A drive socket turns inside the front of a steel tube, and something has to centre it there. That same part keeps the flexible core behind it from sliding out, yet the owner must be able to take it out by hand, a few times a year, to grease the core.

Datum is the tube's front end. The tube is 25.4 mm outside and 23.0 mm inside, with a 5 mm hole in its underside, centred 15.2 mm back. Another tube may butt against the datum. The socket is 11 mm in diameter. Behind that it thickens to 13.4 mm, with the shoulder 11 mm back at rest; it needs 2 mm of free travel forward from there.

Speed is up to 8,500 rpm, with hardly any side load. The core weighs 0.14 kg. Expect grass dust and old grease. 50,000 a year.

Sliding at about 5 m/s with little load, greased, suits acetal, which also flexes well enough for a latch. One moulding does all three jobs.

The guide is 22.8 mm in diameter and 16 mm long, and sits 0.5 mm inside the tube's end so that a butting tube misses it. Its hub is bored 11.25 mm and 8.5 mm long. The hub's rear face lies 9 mm back, which gives the socket's shoulder its 2 mm of travel and then stops it. A thin skirt runs back round the thicker part of the socket. Hub and skirt are both 1.6 mm thick, for even cooling.

Two slits free a tongue in the skirt's underside. Its barb stands 0.8 mm into the tube's hole. The barb slopes at the rear, so the guide clicks in from the front. Pressed in through the hole with a pin, it lets guide and core be drawn out. Bending costs 1.5 × 1.6 × 0.8/10.2² = 1.8 % strain.

The part in CadQuery (millimetres):

```python
"""Socket guide. A latch on its underside clicks into the tube; pressed in, it lets guide and core be drawn out for greasing.

z = 0 is the guide's rear end, 16.5 mm behind the tube's front end; z runs forward, and -y is down.
"""

from math import radians, tan
import cadquery as cq

DRAFT = 0.6
TUBE_D = 25.4
TUBE_WALL = 1.2
SOCKET_D = 11
GUIDE_L = 16
GUIDE_HUB_L = 8.5
GUIDE_WALL = 1.6
BARB_Z = 3
BARB_H = 0.8


def lathe(profile):
    """A round solid about z from its radii and heights."""
    return cq.Workplane("XZ").polyline(profile).close().revolve(360, (0, 0), (0, 1))


def guide_hollow():
    """The room between the guide's skirt and hub, and the slits beside its latch."""
    r, hub, face = TUBE_D / 2 - TUBE_WALL - 0.1 - GUIDE_WALL, SOCKET_D / 2 + 0.15 + GUIDE_WALL, GUIDE_L - 2
    room = lathe([(0, -1), (r, -1), (r - 0.15, face), (hub + 0.1, face), (hub, GUIDE_L - GUIDE_HUB_L), (0, GUIDE_L - GUIDE_HUB_L)])
    slits = (
        cq.Workplane("XY", origin=(0, -11.7, -1))
        .pushPoints([(-3.5, 0), (3.5, 0)])
        .rect(1.6, 6.6)
        .extrude(face, taper=DRAFT)
    )
    return room.union(slits)


r = TUBE_D / 2 - TUBE_WALL - 0.1
body = lathe([(0, 0), (r - 0.5, 0), (r, BARB_Z), (r - 0.15, GUIDE_L), (0, GUIDE_L)])

latch = cq.Workplane("YX", origin=(0, -7.5, BARB_Z)).rect(15, 3).extrude(BARB_Z + 1, taper=DRAFT)
barb = lathe(
    [(r - 1, 0), (r - 0.2, 0), (r + 0.1 + BARB_H, BARB_Z - 0.5), (r + 0.1 + BARB_H, BARB_Z), (r - 1, BARB_Z)]
).intersect(latch)

bore_r = (SOCKET_D + 0.25) / 2
bore = cq.Workplane(obj=cq.Solid.makeCone(bore_r + GUIDE_L * tan(radians(DRAFT)), bore_r, GUIDE_L))

result = body.union(barb).cut(guide_hollow()).cut(bore)
```
